This plate closes the fixed, motor end of a strain wave gear and centres its parts in a 113.5 mm host bore. Heights count from its motor-side face: a 110 mm gear flange, 3 mm thick, sits at 3 mm with a 110 mm bearing ring on top, sealed by a 90 mm O-ring of 1.5 mm cord; a 52 mm ball bearing, 7 mm wide, starts at 7.2 mm over a 50 × 44 mm wave washer that needs 1.2 mm; a 48 mm shaft seal, 5 mm wide, starts at 0; and the gear's flexing tube, 60 mm in bore, surrounds the bearing. Twelve M4 host screws on a 102 mm circle clamp the stack against 283 N m, four M3 button heads on the same circle hold it for shipping, the shaft may pull 228 N toward the plate, and 5,000 are needed a year for use at 0 to 70 °C.

Pilot and bearing seat must share one axis, so both are bored in one chucking. I choose C45, forged and zinc plated: it expands with the steel rings, where aluminium would open the 110 mm fit by 0.06 mm at 70 °C.

The rim is 8.8 mm high. Above the flange it still holds the bearing ring over 2 mm, between the ring's own edge break and a 0.5 mm mouth chamfer. The bearing sits in a boss of 57 mm, which leaves a 2.5 mm wall and 1.5 mm to the flexing tube.

Under the bearing, a 50.3 mm recess holds the washer. Its edge forms a shoulder at 7.1 mm, so a pull beyond the washer's force moves the shaft only 0.1 mm. A 1 mm web separates washer and seal. The screw heads sink into recesses 1.8 mm deep, clear of the host's face, and the O-ring groove is 1.15 mm deep for a 23% squeeze.

CAD program (OpenSCAD, mm):

```openscad
// Base plate.

$fn = 192;

LEAD_IN = 0.5;
OUTER_CIRCLE = 102;
OUTER_HOLES = 12;
MOUNT_HOLE = 4.5;
SCREWS = 4;
SCREW_HOLE = 3.4;
SCREW_RECESS = 6.5;
GROOVE_WIDTH = 2;
GROOVE_DEPTH = 1.15;
FLANGE_O_RING = 90;
LOWER_SEAL = [38, 48, 5];
LOWER_BEARING = [40, 52, 7];  // 6808 C3
SEAL_STOP = 1;  // web between a seal and its bearing
SEAL_STOP_HEIGHT = 1;
WASHER_D = 50;
WASHER_ROOM = 1.2;
WASHER_PLAY = 0.3;
THRUST_GAP = 0.1;  // between the lower bearing and the shoulder that stops the shaft under a harder pull
BASE_D = 113.5;
BASE_HEIGHT = 8.8;
BASE_EDGE = 0.5;
BASE_MOUTH = 0.5;
BASE_PLATE = 3;  // the rim then holds the flange, and the bearing ring on a land of 2
BASE_BOSS_D = 57;
BASE_BOSS_HEIGHT = 14.5;
BOSS_FILLET = 2;
BASE_RECESS_DEPTH = 1.8;
RING_D = 110;
BASE_WASHER_SEAT = LOWER_SEAL[2] + SEAL_STOP;
BASE_SHOULDER = BASE_WASHER_SEAT + WASHER_ROOM - THRUST_GAP;
eps = 0.01;

function toward(a, b, distance) = a + distance * (b - a) / norm(b - a);

// Points (radius, z) through corners (diameter, z) or (diameter, z, chamfer).
function outline(corners) =
    let (count = len(corners), spots = [for (corner = corners) [corner[0] / 2, corner[1]]])
    [for (k = [0 : count - 1])
        each (len(corners[k]) == 2
            ? [spots[k]]
            : [for (n = [k + count - 1, k + 1]) toward(spots[k], spots[n % count], corners[k][2])])];

// Corners (diameter, z) along the fillet between a flat at height z and the boss that stands on it.
function foot_fillet(d, z, radius) =
    [for (a = [0 : 5 : 90]) [d + 2 * radius * (1 - sin(a)), z + radius * (1 - cos(a))]];

// A flat ring.
module annulus(outside, bore) {
    difference() {
        circle(d = outside);
        circle(d = bore);
    }
}

module polar(circle_d, count, start_angle = 0) {
    for (k = [0 : count - 1])
        rotate([0, 0, start_angle + k * 360 / count])
            translate([circle_d / 2, 0, 0])
                children();
}

// The host's holes stand half a pitch off the unit's own screws.
module mounting_holes(circle_d, count) {
    polar(circle_d, count, 180 / count)
        translate([0, 0, -eps])
            cylinder(d = MOUNT_HOLE, h = BASE_PLATE + 2 * eps);
}

module screw_holes(circle_d) {
    polar(circle_d, SCREWS)
        translate([0, 0, -eps]) {
            cylinder(d = SCREW_HOLE, h = BASE_PLATE + 2 * eps);
            cylinder(d = SCREW_RECESS, h = BASE_RECESS_DEPTH + eps);
        }
}

stop = LOWER_SEAL[1] - 2 * SEAL_STOP_HEIGHT;
recess = WASHER_D + WASHER_PLAY;

module base() {
    difference() {
        rotate_extrude()
            polygon(outline([
                [LOWER_SEAL[1], 0, LEAD_IN],
                [BASE_D, 0, BASE_EDGE],
                [BASE_D, BASE_HEIGHT, BASE_EDGE],
                [RING_D, BASE_HEIGHT, BASE_MOUTH],
                [RING_D, BASE_PLATE],
                each foot_fillet(BASE_BOSS_D, BASE_PLATE, BOSS_FILLET),
                [BASE_BOSS_D, BASE_BOSS_HEIGHT, LEAD_IN],
                [LOWER_BEARING[1], BASE_BOSS_HEIGHT, LEAD_IN],
                [LOWER_BEARING[1], BASE_SHOULDER],
                [recess, BASE_SHOULDER],
                [recess, BASE_WASHER_SEAT],
                [stop, BASE_WASHER_SEAT],
                [stop, LOWER_SEAL[2]],
                [LOWER_SEAL[1], LOWER_SEAL[2]]
            ]));
        translate([0, 0, BASE_PLATE - GROOVE_DEPTH])
            linear_extrude(GROOVE_DEPTH + eps)
                annulus(FLANGE_O_RING + 2 * GROOVE_WIDTH, FLANGE_O_RING);
        mounting_holes(OUTER_CIRCLE, OUTER_HOLES);
        screw_holes(OUTER_CIRCLE);
    }
}

base();
```
